Job: the coloured body of a lit sign on a kiosk door, in the shape of a rainbow standing on clouds. It spaces an opal front sheet of the same outline off the door and encloses the lamps.

Datum: door centreline and floor, in mm. The door has three 5 mm holes at (-245, 222), (245, 222) and (0, 425), reached from inside. Three LED modules, 70 x 18 and 5 high, stick to the door at (-110, 260), (110, 260) and (0, 350). Their lead comes through at (0, 290).

The door's lower edge is at 105, and the window starts at 573. Keep clear of the speaker holes, which lie within 20 of (-115, 465).

It works indoors, within reach of children's hands. Quantity: 300 a year.

Coloured acrylic needs no paint and cements well to an opal front, and a laser follows the cloud outline without a tool. At 300 a year that rules out a moulded body.

The plate is 12 mm thick. The modules take 5 mm of it and leave 7 mm for their light to spread before it meets the front.

The lamp room is a half disc of 208 mm radius with its flat side at height 205. It takes in all three modules and the lead. At least 25 mm of material remains round it, which hides the lamps from the side and gives the cement a broad land.

The fixing holes fall in this solid border. They are drilled and tapped M4, so screws from inside the door hold the sign and none shows in front. Sharp inner corners of the outline are rounded to 4 mm, and those of the lamp room to 15 mm, because acrylic cracks from notches.

CAD program (build123d, mm):

```python
"""Rainbow rim, drawn lying flat: x is from the door's centreline, y is the height from the floor, and z = 0 lies on the door's face."""

from build123d import *

RAINBOW_Z, RAINBOW_R, RAINBOW_TIP = 205, 243, (17, 446, 18)
CLOUDS = ((251, 220, 45), (220, 256, 40), (177, 190, 45), (112, 189, 30), (57, 189, 30), (0, 189, 30))  # x, height, radius; mirrored
RAINBOW_RIM_T = 12
RAINBOW_SCREWS = ((-245, 222), (245, 222), (0, 425))
Z = Vector(0, 0, 1)
LOW = (Align.CENTER, Align.CENTER, Align.MIN)


def level(z):
    return Plane.XY.offset(z)


def bosses(plane, points, d, height, mode=Mode.ADD):
    """Feature: round bosses that rise from plane."""
    with Locations(plane), Locations(*points):
        Cylinder(d / 2, height, align=LOW, mode=mode)


def holes(plane, points, d, depth):
    """Feature: holes that sink into plane."""
    bosses(plane.offset(-depth), points, d, depth, Mode.SUBTRACT)


def rounded_corners(sketch, r):
    """The sketch with its sharp corners rounded."""
    face = sketch.face()
    ends = [(e.position_at(u), e.tangent_at(u)) for e in face.outer_wire().edges() for u in (0, 1)]
    sharp = [v for v in face.outer_wire().vertices() if abs(Vector.dot(*[t for p, t in ends if (p - Vector(v)).length < 1e-4])) < 0.99]
    return face.fillet_2d(r, sharp)


def rainbow_outline():
    with BuildSketch() as outline:
        with Locations((0, RAINBOW_Z)):
            Circle(RAINBOW_R)
        with Locations((0, CLOUDS[-1][1] + 8)):
            Rectangle(3 * RAINBOW_R, RAINBOW_R * 2, align=(Align.CENTER, Align.MIN), mode=Mode.INTERSECT)
        for x, z, r in [RAINBOW_TIP, *CLOUDS, *[(-x, z, r) for x, z, r in CLOUDS[:-1]]]:
            with Locations((x, z)):
                Circle(r)
    return rounded_corners(outline.sketch, 4)


with BuildPart() as rim:
    extrude(rainbow_outline(), amount=RAINBOW_RIM_T, dir=Z)
    with BuildSketch() as room:
        with Locations((0, RAINBOW_Z)):
            Circle(RAINBOW_R - 35)
            Rectangle(2 * RAINBOW_R, RAINBOW_R, align=(Align.CENTER, Align.MIN), mode=Mode.INTERSECT)
        fillet(room.vertices(), 15)
    extrude(amount=RAINBOW_RIM_T, mode=Mode.SUBTRACT)
    holes(level(RAINBOW_RIM_T), RAINBOW_SCREWS, 4, RAINBOW_RIM_T)

result = rim.part
```
